A steel mast tube, 55 mm wide, 30 mm deep and with 2 mm walls and 3 mm outer corner radii, rises from a 5 mm steel foot plate on a transport robot, and this piece braces it on each of its two narrow sides, 400 a year in all. People push the robot by a handle fixed to the mast, with 300 N along the tube's 30 mm depth and 540 mm above the plate. On the plate, measured out from the tube's side, there is room for 40 mm before the next fitting, and the corner is in plain view and gets wiped and knocked.

The push makes 300 N x 540 mm = 162 Nm at the foot. The bare tube, with a section modulus of about 3,170 mm³ in that direction, would see 51 MPa right at its weld.

A single flat rib in the middle of the side would add almost nothing against a push along the depth. So I fold a wedge with two cheeks, as wide as the tube is deep, 30 mm. Its slope is drawn from 83 mm up the tube to 30.5 mm out on the plate; the metal itself begins 79 mm up. The four cheeks of a pair lie about 14 mm from the bending axis and bring the stress at the plate down to about 30 MPa. The highest stress now lies just above the wedge's tip, where the bare tube still carries 300 N x 461 mm = 138 Nm and sees 44 MPa.

It is 1.5 mm DC01, laser cut with two folds, and welded to tube and plate. The sloping face closes the wedge, so no pocket collects dirt. A narrower tongue, 23 mm wide, fills the tip where the folds end. The weld must fill the small gaps on both sides of the tongue, and the grooves where the cheeks meet the tube's round corners.

The part in FreeCAD (millimetres):

```python
"""Gusset. A folded wedge: x runs down its slope from the apex, its cheeks hang to -z."""

import math
import FreeCAD as App
import Part
from FreeCAD import Vector

MAST_D = 30
GUSSET_W, GUSSET_H, GUSSET_T = 30.5, 83, 1.5


def outline(points, y):
    """Face through (x, z) points at station y."""
    corners = [Vector(px, y, pz) for px, pz in points]
    return Part.Face(Part.makePolygon(corners + corners[:1]))


def bend(y, z, r, side, x):
    """Quarter arc about (y, z), from the side of the sheet up to its top."""
    d = r * math.sqrt(0.5)
    return Part.Arc(
        Vector(x, y + side * r, z),
        Vector(x, y + side * d, z + d),
        Vector(x, y, z + r),
    ).toShape()


slope, zone, half = math.hypot(GUSSET_W, GUSSET_H), 2 * GUSSET_T, MAST_D / 2
lean = GUSSET_W / GUSSET_H
top, foot, heel = zone / lean, slope - zone * lean, (GUSSET_H ** 2 / slope, -GUSSET_W * GUSSET_H / slope)

# Section of the folded sheet, with an inside radius of GUSSET_T
flat = half - zone
section = Part.Wire([
    bend(flat, -zone, zone, 1, top),
    Part.makeLine(Vector(top, flat, 0), Vector(top, -flat, 0)),
    bend(-flat, -zone, zone, -1, top),
    Part.makeLine(Vector(top, -half, -zone), Vector(top, -half + GUSSET_T, -zone)),
    bend(-flat, -zone, GUSSET_T, -1, top),
    Part.makeLine(Vector(top, -flat, -GUSSET_T), Vector(top, flat, -GUSSET_T)),
    bend(flat, -zone, GUSSET_T, 1, top),
    Part.makeLine(Vector(top, half - GUSSET_T, -zone), Vector(top, half, -zone)),
])
sheet = Part.Face(section).extrude(Vector(foot - top, 0, 0))

# Tongue towards the apex
reach, width = top - GUSSET_T / lean, MAST_D - 2 * zone - 1
tongue = Part.makeBox(2 * reach, width, GUSSET_T, Vector(top - reach, -width / 2, -GUSSET_T))

# Cheeks
cheeks = []
for y in (-half, half - GUSSET_T):
    cheek = outline([(top, -zone), heel, (foot, -zone)], y)
    cheeks.append(cheek.extrude(Vector(0, GUSSET_T, 0)))

result = sheet.multiFuse([tongue] + cheeks).removeSplitter()
Part.show(result)
```
